Under a small drone, a hatch in the flat keel has to be closed by a cover that a downward camera sees through and that guides the power button. Measure y from the camera's axis toward the tail, and z from the keel's face, up. The hatch is 12.2 mm wide and runs from y = -6.5 to 27.5, with screw bosses for 1.7 mm screws at y = -9.6 and 30.6. The lens is 5.5 mm across and its tip is at z = -0.5. The button, 5.5 mm across, is at y = 21.5, and its flange must rest at z = 1.6. The board above gives off about 2 W and needs air. The ground is 3 mm below the keel when the craft sits on its belly, and a stone may then press with 18 N. Build 100,000 a year.

Stones are the main danger to the lens and the button. The cover is a 1.1 mm ABS plate, 16 x 46 mm, with two skid ribs that stand 1.6 mm below it. They keep the lens tip 2.2 mm clear of flat ground. They lie 6.6 mm off the centreline, just outside the hatch's edge, so an 18 N push on a rib goes into the keel's floor and doesn't bend the plate.

But the ribs are 12 mm apart, and a smaller stone gets in between them. It would strike the lens through an open hole, as the tip is only 0.6 mm inside the 6.1 mm hole. So a clear polycarbonate disc, 9 mm across and 1 mm thick, is glued over the hole from below. The disc ends 0.6 mm short of the skid ribs' edges. A stone's 18 N at its middle makes about 35 MPa, and polycarbonate yields at about 60 MPa. The stone would also break a plain plate: 18 N on one of the two bars between the air slots bends it with 18 x 11 / 8 = 25 N mm, which makes 94 MPa in a section of 1.3 x 1.1 mm, and ABS yields at about 40 MPa. So each bar has a rib on its upper side, 1.2 mm wide and 1.6 mm high, from collar to collar. Over these 14 mm the bending is 18 x 14 / 8 = 32 N mm, and the stress is about 22 MPa. A small stone can push the button too, so the switch behind it must stand 18 N. The screws' pan heads are 1.4 mm high, and would stand 0.1 mm below skid ribs of 1.3 mm, so that the cover slid on its screws. At 1.6 mm the ribs reach 0.2 mm below the heads.

A spigot with 0.1 mm of play on each side locates the cover in the hatch. One collar guides the button with a 5.75 mm bore and ends at 1.6 mm, where the flange rests. A second collar stiffens the rim of the lens's hole. Between them, three slots of 11 x 1.3 mm let air to the board.

All openings run straight through and the ribs are drafted, so a two-part mould makes the piece without slides.

The model, in build123d:

```python
"""Belly cover. Here the keel's face is at z = 7 and the camera's axis at y = -44; +y is toward the tail and +z is up."""

import math
from build123d import *

DRAFT = 1.0
WALL = 1.1
CLEAR_D = 1.9
KEEL_Z = 7
HATCH_HALF, HATCH_Y = 6.1, (-50.5, -16.5)
HATCH_SCREWS = [(0, -53.6), (0, -13.4)]
FLOW_Y = -44
FLOW_LENS_D = 5.5
BUTTON_Y = -22.5
BUTTON_D = 5.5


def lean(degrees):
    return math.tan(math.radians(degrees))


def oblong(x0, x1, y0, y1, radius=0):
    return [(x1, y0, radius), (x1, y1, radius), (x0, y1, radius), (x0, y0, radius)]


def outline(corners, grow=0):
    """The closed outline through corners (x, y, radius), anticlockwise, grown outward."""
    arcs = []
    for before, (x, y, radius), after in zip([corners[-1], *corners], corners, [*corners[1:], corners[0]]):
        come, go = Vector(x - before[0], y - before[1]).normalized(), Vector(after[0] - x, after[1] - y).normalized()
        turn = math.atan2(come.cross(go).Z, come.dot(go))
        corner = Vector(x, y) + Vector(come.Y + go.Y, -come.X - go.X) * (grow / (1 + come.dot(go)))
        radius = radius and max(radius + grow * math.copysign(1, turn), 0.2)
        reach, sag = radius * math.tan(abs(turn) / 2), radius / math.cos(turn / 2) - radius
        arcs.append((corner - come * reach, radius and corner + (go - come).normalized() * sag, corner + go * reach))
    edges = []
    for (start, middle, end), following in zip(arcs, [*arcs[1:], arcs[0]]):
        edges += [Edge.make_three_point_arc(start, middle, end)] if middle else []
        edges.append(Edge.make_line(end, following[0]))
    return Wire(edges)


def prism(corners, z0, z1, draft=0, grow=0, on=Plane.XY):
    """An outline at z0, drawn out to z1; a positive draft narrows it on the way."""
    start = Pos(Z=z0) * outline(corners, grow)
    if not draft:
        return on.location * Solid.extrude(Face(start), (0, 0, z1 - z0))
    end = Pos(Z=z1) * outline(corners, grow - abs(z1 - z0) * lean(draft))
    return on.location * Solid.make_loft([start, end], ruled=True)


def turned(profile, x=0, y=0):
    """A profile (radius, z) turned about an upright axis."""
    return Pos(x, y) * Solid.revolve(Face(Wire.make_polygon([(r, 0, z) for r, z in profile])), 360, Axis.Z)


def pin(x, y, d, z0, z1, draft=0):
    """A round pin, d across at z0, that thickens toward z1 by its draft."""
    return turned([(0, z0), (d / 2, z0), (d / 2 + abs(z1 - z0) * lean(draft), z1), (0, z1)], x, y)


# It carries the power button, and the downward camera looks through it
under = KEEL_Z - WALL
with BuildPart() as cover:
    add(prism(oblong(-8, 8, HATCH_SCREWS[0][1] - 3, HATCH_SCREWS[1][1] + 3, 3), KEEL_Z, under, 10))
    # Spigot in the hatch
    add(prism(oblong(-HATCH_HALF, HATCH_HALF, *HATCH_Y, 2), KEEL_Z, KEEL_Z + 1.6, 3, grow=-0.1))
    add(prism(oblong(-HATCH_HALF, HATCH_HALF, *HATCH_Y, 2), KEEL_Z, KEEL_Z + 2, -3, grow=-1.2), mode=Mode.SUBTRACT)
    # Collars that guide the button and stand round the lens; a clear disc is glued over the lens's hole from below
    add(pin(0, BUTTON_Y, BUTTON_D + 2.1, KEEL_Z + 1.6, KEEL_Z, DRAFT))
    add(pin(0, FLOW_Y, FLOW_LENS_D + 2.6, KEEL_Z + 1.6, KEEL_Z, DRAFT))
    # Ribs on the bars between the cooling slots, from collar to collar; the bores trim their ends
    add([prism(oblong(x - 0.6, x + 0.6, FLOW_Y, BUTTON_Y), KEEL_Z, KEEL_Z + 1.6, DRAFT) for x in (-1.3, 1.3)])
    add([pin(0, BUTTON_Y, BUTTON_D + 0.25, 0, 12), pin(0, FLOW_Y, FLOW_LENS_D + 0.6, 0, 12)], mode=Mode.SUBTRACT)
    # Cooling slots, skid ribs and screw holes
    with BuildSketch(Plane.XY.offset(under)):
        with Locations((0, (FLOW_Y + BUTTON_Y) / 2)), GridLocations(2.6, 0, 3, 1):
            SlotOverall(11, 1.3, rotation=90)
    extrude(amount=WALL, mode=Mode.SUBTRACT)
    add([prism(oblong(x - 0.55, x + 0.55, HATCH_Y[0] - 1, HATCH_Y[1] + 1, 0.4), under, under - 1.6, 3) for x in (-6.6, 6.6)])
    add([pin(x, y, CLEAR_D, 0, 12) for x, y in HATCH_SCREWS], mode=Mode.SUBTRACT)

result = cover.part
```
